Design the threaded stud that stands on a channel nut and takes a 1/2-13 UNC hexagon nut. Measured from its lower end, it sits in a block tapped 1/2-13 UNC from 0 to 10 mm, whose hole is countersunk at 90 degrees to 13.2 mm across at 0; the channel's face lies at 16.1 mm, and at least 28 mm of stud must stand above that. Nothing may project below 0, where a spring is seated. Tightening to 68 Nm pulls it with 27 kN, and it must not turn in the block when the hexagon nut is run on or off. It works indoors, and 500,000 are needed a year.

The stud must reach at least 44.1 mm; I make it 48.1 mm, which leaves 32 mm above the channel's face. At 27 kN its 91.5 mm² stress area sees 295 MPa, before the twist from the wrench. Bolt steel 23MnB4 suits that, and it is ductile enough to stake.

It is cut from wire, sized, thread rolled over its full length and zinc plated. A full-length thread needs no shoulder and screws straight through the block. The free end has a 0.7 mm chamfer to start the nut. Both ends are dished 0.4 mm deep.

To stop it turning, four punch prints, 3 mm across and 1.5 mm deep, sit on an 11.4 mm circle at the lower end. That is the pitch line, so each print crushes the stud's thread and the block's together. The end spreads to 13.2 mm and fills the countersink without projecting below it.

The model, in OpenSCAD:

```openscad
// Stud.

$fn = 96;

THICK = 11;
SINK_UNDER = 13.2;  // takes the stud's staked end
SEAT_DEPTH = 1;
THREAD_D = 12.7;
STAND = 38.1;
STUD_L = THICK - SEAT_DEPTH + STAND;
TIP_CHAMFER = 0.7;
DISH_D = 10.4;
DISH_FLOOR = 9;
DISH_DEPTH = 0.4;
STAKES = 4;  // centre punches crush both threads on the pitch line
STAKE_CIRCLE = 11.4;
STAKE_D = 3;
staked = true;
eps = 0.01;

module blank() {
    r = THREAD_D / 2;
    // the punches spread the lower end into the body's countersink
    lower_end = staked
        ? [[SINK_UNDER / 2, 0], [r, SINK_UNDER / 2 - r]]
        : [[r - TIP_CHAMFER, 0], [r, TIP_CHAMFER]];
    rotate_extrude()
        polygon(concat(
            [[0, 0]],
            lower_end,
            [[r, STUD_L - TIP_CHAMFER], [r - TIP_CHAMFER, STUD_L], [0, STUD_L]]
        ));
}

module stake() {
    translate([0, 0, -eps])
        cylinder(h = STAKE_D / 2 + eps, r1 = STAKE_D / 2 + eps, r2 = 0);
}

module dish() {
    slope = (DISH_D - DISH_FLOOR) / 2 / DISH_DEPTH;
    translate([0, 0, -eps])
        cylinder(h = DISH_DEPTH + eps, r1 = DISH_D / 2 + eps * slope, r2 = DISH_FLOOR / 2);
}

difference() {
    blank();
    if (staked)
        for (i = [0 : STAKES - 1])
            rotate([0, 0, (180 + 360 * i) / STAKES])
                translate([STAKE_CIRCLE / 2, 0, 0])
                    stake();
    dish();
    translate([0, 0, STUD_L])
        rotate([180, 0, 0])
            dish();
}
```
